A toy robot, bolted together by a child of five, stands on two of these legs. We need 200,000 a year.

- One vertical axis runs through both joints. The hip bar rests on the leg's top, 64 mm above the face where the foot's pin seats.
- A screw enters from above and a pin from below, both with a 9 mm thread. They reach up to 15 mm into the leg.
- Each runs into a loose nut inside the leg: 16 mm across flats, 6 mm thick, corners 9.1 mm from its axis, bearing on a 15 mm face.
- No spanner reaches these nuts. They must be easy to put in, sit on the axis by themselves, stay there until the screw comes, and not turn.
- The pin's thread starts 1 mm from its seat, so the wall it passes must be thicker than that but stay thin.
- Load: 2.5 N of weight along the axis, and 40 N of clamp at each joint.

The nuts need a way in from the side, so the leg is a U: two tabs joined by a web, open at one side. It is moulded in PP, which stays stiff enough to grip a nut. The core fills the U, and a slide at each end forms a tab's outer face and its 9.6 mm hole.

Each tab has a 2 mm floor between two rails. The channel narrows from about 16.1 mm at its mouth to 15.85 mm just behind the axis, so a 16 mm nut slides in and wedges. A small stop, 9.1 mm from the axis, meets the nut's corner and puts it under the hole.

The web is 3 mm thick, with its middle 13.5 mm off the axis. Three countersunk 9.6 mm holes pierce it at 16 mm pitch. At a hole, 2.5 N × 13.5 mm on a 15 mm³ section gives about 2.2 MPa.

The part in CadQuery (millimetres):

```python
"""Leg. A U-bracket about its tabs' common axis z, the web toward -y.
A nut slides in between the rails of a tab, and wedges there as it meets the stop that puts it under the hole."""

import math
import cadquery as cq

PITCH = 32
HOLE_D = 9.6
HOLE_LEAD = 0.4
DRAFT = 1
LEAST_DRAFT = 0.6
BRACKET_W = 22
BRACKET_T, BRACKET_FLOOR = 4, 2
INSIDE_R = 1
LEG_L = 2 * PITCH
LEG_T = 3
LEG_REACH = 15
LEG_CORNER_R = 1.5
LEG_SINK = 1
LEG_RING_D, LEG_RING_H = 15.4, 0.15
NUT_AF = 16
NUT_CORNER_R = 0.8
NUT_LAND_D = 15
NUT_REACH = (NUT_AF / 2 - NUT_CORNER_R) / math.cos(math.radians(30)) + NUT_CORNER_R  # from its axis to a corner
NUT_PINCH_AF = NUT_AF - 0.15  # a trap pinches its nut, which then stays put until the screw comes
NUT_STOP_W = 2


def tan(degrees):
    return math.tan(math.radians(degrees))


web_back = LEG_T - LEG_REACH
channel_w = NUT_PINCH_AF - 2 * (-web_back - NUT_AF / 4) * tan(LEAST_DRAFT)
channel_l = LEG_L - 2 * (BRACKET_FLOOR + (-web_back - NUT_LAND_D / 2) * tan(LEAST_DRAFT))
half = BRACKET_W / 2 - LEG_REACH * tan(LEAST_DRAFT)


def pocket(length, width, draft):
    """A pocket that widens from the back of the web toward +y."""
    flare = 2 * PITCH * tan(draft)
    return (
        cq.Workplane("ZX", origin=(0, web_back, 0))
        .rect(length, width)
        .workplane(offset=PITCH)
        .rect(length + flare, width + flare)
        .loft(ruled=True)
    )


leg = (
    cq.Workplane("XY", origin=(0, 0, -LEG_L / 2))
    .moveTo(-half, 0)
    .lineTo(-BRACKET_W / 2, -LEG_REACH)
    .lineTo(BRACKET_W / 2, -LEG_REACH)
    .lineTo(half, 0)
    .threePointArc((0, half), (-half, 0))
    .close()
    .extrude(LEG_L)
    .edges("|X and <Y")
    .fillet(LEG_CORNER_R)
)
leg = (
    leg.cut(pocket(LEG_L - 2 * BRACKET_T, 2 * BRACKET_W, DRAFT))
    .cut(pocket(channel_l, channel_w, LEAST_DRAFT))  # nut channels
    .edges("|X")
    .filter(lambda e: abs(e.Center().y - web_back) < 0.1)
    .fillet(INSIDE_R)
)

# nut stops
stops = (
    cq.Workplane("ZX", origin=(0, web_back, 0))
    .rarray(LEG_L - 2 * BRACKET_T + BRACKET_FLOOR, 1, 2, 1)
    .rect(BRACKET_T - BRACKET_FLOOR + 2 * HOLE_LEAD, NUT_STOP_W)
    .extrude(-web_back - NUT_REACH, taper=DRAFT)
)
leg = leg.union(stops)

for side in (1, -1):
    tab = cq.Plane(origin=(0, 0, side * LEG_L / 2), xDir=(1, 0, 0), normal=(0, 0, side))
    leg = (
        leg.copyWorkplane(cq.Workplane(tab))
        .pushPoints([(0, 0)])
        .cskHole(HOLE_D, HOLE_D + 2 * HOLE_LEAD, 90, depth=2 * BRACKET_T)
    )

ring = cq.Solid.makeCone(LEG_RING_D / 2, LEG_RING_D / 2 - LEG_RING_H, LEG_RING_H)
rings = (
    cq.Workplane("XZ", origin=(0, -LEG_REACH, 0))
    .rarray(1, PITCH / 2, 1, 3)
    .eachpoint(lambda loc: ring.moved(loc), True)
)
leg = (
    leg.union(rings)
    .copyWorkplane(cq.Workplane("XZ", origin=(0, -LEG_REACH - LEG_RING_H, 0)))
    .rarray(1, PITCH / 2, 1, 3)
    .cskHole(HOLE_D, HOLE_D + 2 * LEG_SINK, 90, depth=2 * LEG_T)
)

result = leg
```
